Each wheel in a small dial's gear train has 0.03 mm of play with its pinion, about a third of a point at the pointer, so a light spring on the last wheel must keep all teeth on one flank, whichever way the pointer moves. Seen from the front, that wheel turns up to 334° counter-clockwise from rest as the reading rises; its brass hub is 5 mm across and 3 mm long, and a fixed 2 mm stud stands parallel to its axis, 7.72 mm below it. A pinion above leaves 10 mm free round the axis, the wheel's rim begins at the hub's front end, the dial is closed against dust, and 1,000 springs are needed a year.

The spring must never go slack within 334° of turn, so it has to be long, soft and preloaded. It is a flat spiral of 0.1 × 0.6 mm strip with five and a half coils, about 158 mm long, of which 150 mm are free of the solder. Its outer end can turn on the stud, which makes it about 1.25 times as soft as a spiral clamped at both ends. Its rate is 110,000 × 0.6 × 0.1³ / (12 × 1.25 × 150) = 0.029 N mm per radian.

Free, it is wound 150° tighter than it sits. Fitted, it presses with 0.08 N mm. It runs outward counter-clockwise from the hub, so a rising reading opens it further and the torque grows to 0.25 N mm without changing sign. Opposite the stud the strip then bears twice that moment, 2 × 0.25 / (0.6 × 0.1² / 6) = 500 MPa, so it must be spring-hard CuSn8, which yields above 600 MPa.

Neighbouring coils lie 0.8 mm apart from middle to middle, which leaves 0.7 mm between them at rest. The innermost half coil lies 0.02 mm off the hub, for solder, which phosphor bronze takes well. The outer end is an open eye, 2.2 mm inside, that hooks on the stud. As it turns there, the coils open to one side and may touch; the stud pushes with only 0.25 / 7.72 = 0.03 N, so their rubbing takes little of the torque.

The model, in build123d:

```python
"""Hairspring. Soldered round the hub of the counter wheel and hooked on a stud, it keeps the whole train on one flank."""

from build123d import *

RUN = 0.04
FLOAT = 0.2
DIAL_MODULE = 0.3
LEAVES = 10
COUNTER_TEETH = 70
DIAL_HUB = (5, 3)
HAIR = (0.1, 0.6)
HAIR_STEP = 0.4
HAIR_BENDS = 11
HAIR_EYE = 270
HAIR_STUD = (2, 10)
HAIR_RADII = [(DIAL_HUB[0] + RUN + HAIR[0]) / 2 + k * HAIR_STEP for k in range(HAIR_BENDS)]
HAIR_EYE_R = (HAIR_STUD[0] + FLOAT + HAIR[0]) / 2
COUNTER_DROP = DIAL_MODULE * (COUNTER_TEETH + LEAVES) / 2


def about(size, middle=0):
    return middle - size / 2, middle + size / 2


COUNTER_AT = Vector(0, -COUNTER_DROP)
HAIR_STUD_AT = COUNTER_AT - (0, HAIR_RADII[-1] + HAIR_EYE_R)


def outline(corners, plane=Plane.XY):
    """A closed sketch through (u, v) or (u, v, corner radius)."""
    with BuildSketch(plane) as sketch:
        points = [tuple(c)[:2] for c in corners]
        area = sum(a[0] * b[1] - b[0] * a[1] for a, b in zip(points, points[1:] + points[:1]))
        Polygon(*(points if area > 0 else points[::-1]), align=None)
        for u, v, *radius in corners:
            if radius and radius[0]:
                fillet(sketch.vertices().sort_by_distance((u, v, 0))[0], radius[0])
    return sketch.sketch


def oblong(us, vs, radius=0, plane=Plane.XY):
    return outline([(us[0], vs[0], radius), (us[1], vs[0], radius), (us[1], vs[1], radius), (us[0], vs[1], radius)], plane)


with BuildPart() as spring:
    with BuildLine() as spiral:
        for k, r in enumerate(HAIR_RADII):
            CenterArc((0, k % 2 * HAIR_STEP), r, 90 + k % 2 * 180, 180)
        CenterArc(HAIR_STUD_AT - COUNTER_AT, HAIR_EYE_R, 90, -HAIR_EYE)
    sweep(oblong(about(HAIR[0], HAIR_RADII[0]), about(HAIR[1]), 0, Plane.YZ), spiral.wire())

result = spring.part
```
